One end of an air motor's housing needs a dished cover that forms the air chamber behind a diaphragm, 226 mm across its rim and 206 mm where it flexes. Datum: the gasket face on the shaft's axis; z outwards, y up.

- Housing: 140 mm across, six M8 threads on a 112 mm circle from the top, 5 mm dowels at (±52, 15).
- Through the cover: a 22 mm shaft; an 8 mm pin at (0, 41); air from a 22 x 9 mm duct at (28, 16.5) at one end of the pump, (−28, 16.5) at the other.
- An 18 mm valve piston stops on the gasket side at (±28, 41).
- A plastic outer cover bolts on at z = 50: ten M10 on a 248 mm circle from (124, 0), round a 228 mm recess. The diaphragm's rim lies at z = 54.
- A 138 mm plate comes in to z = 25, and the 40 mm bumper on its shaft to z = 17, where it must stop.

8.4 bar air, acid splashes outside. 10,000 a year.

Ten thousand ribbed dishes a year suit die casting in A380, with epoxy outside against the splashes. Only the sealing faces, bolt holes and dowel holes are machined.

The floor is 6 mm thick. A 3 mm ring and twenty radial ribs, 4 to 5 mm thick at their crests, carry the load out to the bolt bosses. I estimate a peak of 95 MPa against a yield of about 160, still to be proved by test.

The housing screws go in from the chamber side, in wells. Their heads end at z = 14, 11 mm below the plate at its innermost. A central boss rises to z = 17 and meets the bumper there.

Air ducts at both +28 and −28 let one casting serve either end; the housing blocks the spare one. The M10 bosses are 24 mm deep, so the threads are long enough for aluminium. A 4 mm spigot supports the diaphragm's rim and centres the outer cover.

The part in CadQuery (millimetres):

```python
"""Air cover."""

import cadquery as cq
from math import cos, pi, radians, sin, tan

CAST_DRAFT = 1.5
RIB = 3
AIR_COVER_X = 55
SPLIT_X = 105
COVER_R = 137
BOLT_R = 124
BOLTS = 10
BOSS_D = 19
BOLT_PLACES = [(BOLT_R * cos(2 * pi * k / BOLTS), BOLT_R * sin(2 * pi * k / BOLTS)) for k in range(BOLTS)]
CHAMBER_R = 103
GROOVE_R = 114
SPIGOT_H = 4
TRIP, OVERRUN, BUMPER = 17, 6, (21.5, 40, 4)  # the pilot trips TRIP from mid-stroke, OVERRUN before a bumper meets
PLATE_HUB = 10
SHAFT_D = 22
PLAY = 0.05
DIAPHRAGM_X, REACH = SPLIT_X + SPIGOT_H, TRIP + OVERRUN
SHAFT_X = DIAPHRAGM_X - PLATE_HUB
AIR_H, AIR_RIM, AIR_BOSS, AIR_RING_R, HUB_R, HUB_H = SPLIT_X - AIR_COVER_X, 11, 24, 115.5, 67.5, 13  # the ring joins the bosses
AIR_FLOOR, HUB_SCREW_R, STOP_R, STOP_H = 6, 56, 18, SHAFT_X - BUMPER[2] - REACH - AIR_COVER_X
DOWEL_D = 5
DOWELS = [(-52, 15), (52, 15)]
HUB_SCREWS = [(HUB_SCREW_R * sin(k * pi / 3), HUB_SCREW_R * cos(k * pi / 3)) for k in range(6)]
MAIN_Y = 28
VALVE_Z = 41
DUCT_Z = 16.5
AIR_DUCT = (22, 9, 3)
PIN_D = 8


def revolved(*points):
    """A round body about Z from its half section; a third number rounds that corner."""
    outline = [p[:2] for p in points]
    section = cq.Sketch().polygon([*outline, outline[0]])
    for r, z, radius in [p for p in points if len(p) == 3]:
        section = section.reset().vertices(cq.selectors.NearestToPointSelector((r, z, 0))).fillet(radius)
    return cq.Workplane("XZ").placeSketch(section.reset()).revolve(360, (0, 0, 0), (0, 1, 0))


def peg(start, way, d, length, draft):
    """A drafted round boss or cored hole, d across at its start."""
    return cq.Solid.makeCone(d / 2, d / 2 - length * tan(radians(draft)), length, cq.Vector(*start), cq.Vector(*way))


def ring_rib(r, root, top, draft, t=RIB):
    flare = abs(top - root) * tan(radians(draft))
    return revolved((r - t / 2 - flare, root), (r + t / 2 + flare, root), (r + t / 2, top), (r - t / 2, top))


def air_cover_casting(stock=0):
    """The ribbed dish as cast, with stock on its three sealing faces."""
    back, top, ribs_z = AIR_H - 4, AIR_H + SPIGOT_H + stock, AIR_H - AIR_BOSS
    inner_crest = [(HUB_R - 2, 1.5), (AIR_RING_R, ribs_z + 1), (AIR_RING_R, back + 1), (HUB_R - 2, back + 1)]
    outer_crest = [(HUB_R - 2, HUB_H + 1), (83, HUB_H + 1), (AIR_RING_R, AIR_H - AIR_RIM - 3),
                   (COVER_R - 2, AIR_H - AIR_RIM + 1), (COVER_R - 2, back + 1), (HUB_R - 2, back + 1)]
    dish = revolved((0, -stock), (HUB_R - stock / 20, -stock), (HUB_R + HUB_H / 20, HUB_H, 2), (81, HUB_H, 3), (107, back),
                    (COVER_R - 3.8, back, 1.5), (COVER_R - 3.4, AIR_H - AIR_RIM), (COVER_R - 0.3, AIR_H - AIR_RIM, 2),
                    (COVER_R, AIR_H + stock), (GROOVE_R - 0.2, AIR_H + stock), (GROOVE_R - 0.4, top), (0, top))
    bolt_bosses = [peg((x, y, ribs_z), (0, 0, 1), BOSS_D, AIR_BOSS - 2, -CAST_DRAFT) for x, y in BOLT_PLACES]
    screw_bosses = [peg((x, y, HUB_H + 1), (0, 0, -1), 28, HUB_H + 1 + stock, CAST_DRAFT) for x, y in HUB_SCREWS]
    cover = (
        air_cover_ribs(0, inner_crest)
        .union(air_cover_ribs(180 / BOLTS, outer_crest))
        .union(dish)
        .union(ring_rib(AIR_RING_R, back + 1, ribs_z + 0.5, CAST_DRAFT))
        .union(cq.Workplane().newObject(bolt_bosses))
        .union(cq.Workplane().newObject(screw_bosses))
    )
    # The air chamber, with a boss for the bumper, and wells for the screws' heads
    lip = AIR_H + SPIGOT_H
    chamber = revolved((0, STOP_H), (STOP_R, STOP_H), (STOP_R + 0.4, AIR_FLOOR, 1.5), (HUB_R - 5, AIR_FLOOR),
                       (HUB_R - 4.4, HUB_H + 4.5, 2), (79, HUB_H + 4.5, 2), (CHAMBER_R - 1.5, back + 0.5),
                       (CHAMBER_R - 0.5, lip - 1), (CHAMBER_R + 2, lip + 1), (0, lip + 1))
    wells = [peg((x, y, AIR_FLOOR), (0, 0, 1), 17, HUB_H, -2) for x, y in HUB_SCREWS]
    return cover.cut(chamber).cut(cq.Workplane().newObject(wells)).cut(air_cover_holes())


def air_cover_ribs(start, section):
    return (
        cq.Workplane()
        .polarArray(100, start, 360, BOLTS)
        .rect(80, 4)
        .extrude(AIR_H, taper=-1)
        .intersect(revolved(*section))
    )


def air_cover_holes():
    """Cored holes for shaft, pilot pin, screws and air; two air ports let one cover fit either end."""
    width, height, corner = AIR_DUCT
    ducts = (
        cq.Sketch()
        .push([(-MAIN_Y, DUCT_Z), (MAIN_Y, DUCT_Z)])
        .rect(width, height)
        .reset()
        .vertices()
        .fillet(corner)
        .reset()
    )
    base = cq.Workplane("XY", origin=(0, 0, -1))
    round_holes = (
        base.circle(SHAFT_D / 2 + 1)
        .moveTo(0, VALVE_Z)
        .circle(PIN_D / 2 + 1)
        .pushPoints(HUB_SCREWS)
        .circle(4.5)
        .extrude(STOP_H + 2, taper=-CAST_DRAFT)
    )
    air_ports = (
        cq.Workplane("XY", origin=(0, 0, -1))
        .placeSketch(ducts)
        .extrude(STOP_H + 2, taper=-CAST_DRAFT)
    )
    return round_holes.union(air_ports)


bolt_holes = cq.Workplane().polarArray(BOLT_R, 0, 360, BOLTS).circle(5).extrude(AIR_H)
dowel_holes = cq.Workplane().pushPoints(DOWELS).circle(DOWEL_D / 2 + PLAY).extrude(AIR_FLOOR)

result = air_cover_casting().cut(bolt_holes).cut(dowel_holes)
```
